- Threaded anchor in the epoxy foot of a high-voltage pole, which is screwed down on a steel deck.
- Datum: the foot's underside. The foot is 43 mm thick, and each anchor's axis lies 20 mm from two of its edges.
- An M12 screw comes from below and reaches 18 mm into the foot.
- Load: a short circuit tilts the pole with 2.9 kN m. Two anchors share the pull over a screw distance of 160 mm: 2900 / 0.16 / 2 = 9 kN each. Tightening the screw also tries to turn the anchor.
- The resin is gelled round it under pressure and must not get into the thread.
- Four for each of three poles: 7200 a year.

The resin must hold the anchor against 9 kN of pull and against the torque of an M12 screw, so it needs something to grip in both directions.

- **Against pull:** a groove 6 mm long, 18 mm across in a 22 mm body. Even if only the resin in this groove held, it would shear at 9000 / (π × 22 × 6) = 22 MPa.
- **Against turning:** a straight knurl of 1.2 mm pitch on the 16 mm above the groove, with 58 teeth 0.55 mm deep that stay within the 22 mm. If the anchor were smooth and round, only the resin's bond would keep it from turning with the screw. The resin between the teeth takes up nine tenths of the circumference. At 80 N m, which is usual for an M12 screw of class 8.8, it is sheared with 80000 / 11 / (0.9 × π × 22 × 16) = 7 MPa.
- **Metal left:** at the groove the wall round the thread has π/4 × (18² − 12²) = 141 mm², so the pull gives 64 MPa at most.
- **Thread:** the screw needs 18 mm. The hole is 24 mm deep, and the other 6 mm take the lead of a bottoming tap. The hole is blind, with 8 mm of solid brass above it, which keeps the resin out from above. At the open end, a screw through the mould must draw the anchor tight on the mould's face, so that none creeps in from below.
- **Length:** 32 mm, which leaves 11 mm of resin on top.
- **Material:** brass bar turns, taps and knurls quickly at 7200 a year, and needs no plating.

The part in OpenSCAD (millimetres):

```openscad
// Foot insert.

$fn = 96;

eps = 0.01;

diameter = 22;
height = 32;
edge = 0.5;

neck_diameter = 18;
neck_start = 10;
neck_end = 16;

knurl_pitch = 1.2;
knurl_depth = 0.55;
knurl_teeth = round(PI * diameter / knurl_pitch);

hole_diameter = 12;
hole_depth = 24;

// A shaft along Z with a neck; its ends are chamfered.
module stepped() {
    r = diameter / 2;
    neck_r = neck_diameter / 2;
    rotate_extrude()
        polygon([
            [0, 0],
            [r - edge, 0],
            [r, edge],
            [r, neck_start],
            [neck_r, neck_start],
            [neck_r, neck_end],
            [r, neck_end],
            [r, height - edge],
            [r - edge, height],
            [0, height]
        ]);
}

// The grooves of a straight knurl, from the neck to the top; they keep the anchor from turning in the resin.
module knurl() {
    root = diameter / 2 - knurl_depth;
    reach = knurl_depth + eps;
    translate([0, 0, neck_end - eps])
        linear_extrude(height = height - neck_end + 2 * eps)
            for (k = [0 : knurl_teeth - 1])
                rotate([0, 0, 360 * k / knurl_teeth])
                    polygon([
                        [root, 0],
                        [root + reach, -reach],
                        [root + reach, reach]
                    ]);
}

difference() {
    stepped();
    knurl();
    translate([0, 0, -eps])
        cylinder(d = hole_diameter, h = hole_depth + eps);
}
```
